A small air check needs something to seat and guide its spring and to end its ball's lift, without choking the air. The chamber is 5.6 mm in diameter and open at the mouth, where a flat plate with a 2.5 or 3 mm air hole on the axis closes it; measured from the mouth, the shut 5 mm ball is centred 13.47 mm deep, a rod lifts it 0.95 mm toward the mouth, and the flow may lift it a little further. The spring is 4.6 mm outside, of 0.3 mm wire. Each table has three checks, so 1,800 a year, in dry air at up to 7 bar.

A hollow pin can do all of it. I turn it from C360 brass bar, which cuts cleanly at this size and doesn't rust.

A flange 4.8 mm across and 1 mm thick lies against the closing plate and carries the spring. The 3.5 mm stem fits inside the spring's 4 mm bore and keeps it straight.

The pin is 10 mm long. The ball meets its end after 1.3 mm of lift, so the rod's 0.95 mm is always free.

A ball resting on the end would shut the 2.5 mm bore. A 2 mm cross hole, 7.5 mm from the flange's face, lets the air in from the side instead; its two mouths together have 6.3 mm² against the bore's 4.9 mm². Nothing fastens the pin: the spring holds it against the plate.

The part in CadQuery (millimetres):

```python
"""Ball stop. Seats and guides a check's spring, and ends the ball's lift; the air passes through its cross hole."""

import cadquery as cq

FEED_D = 2.5
BALL_STOP_D, BALL_STOP_L, BALL_STOP_FLANGE, BALL_STOP_HOLE = 3.5, 10, (4.8, 1), (2, 7.5)  # cross hole: diameter, place

stop = (
    cq.Workplane("XY")
    .circle(BALL_STOP_D / 2)
    .extrude(BALL_STOP_L)
    .union(cq.Workplane("XY").circle(BALL_STOP_FLANGE[0] / 2).extrude(BALL_STOP_FLANGE[1]))
    .faces(">Z")
    .workplane()
    .hole(FEED_D)
)

cross_hole = (
    cq.Workplane("YZ")
    .center(0, BALL_STOP_HOLE[1])
    .circle(BALL_STOP_HOLE[0] / 2)
    .extrude(BALL_STOP_D, both=True)
)

result = stop.cut(cross_hole)
```
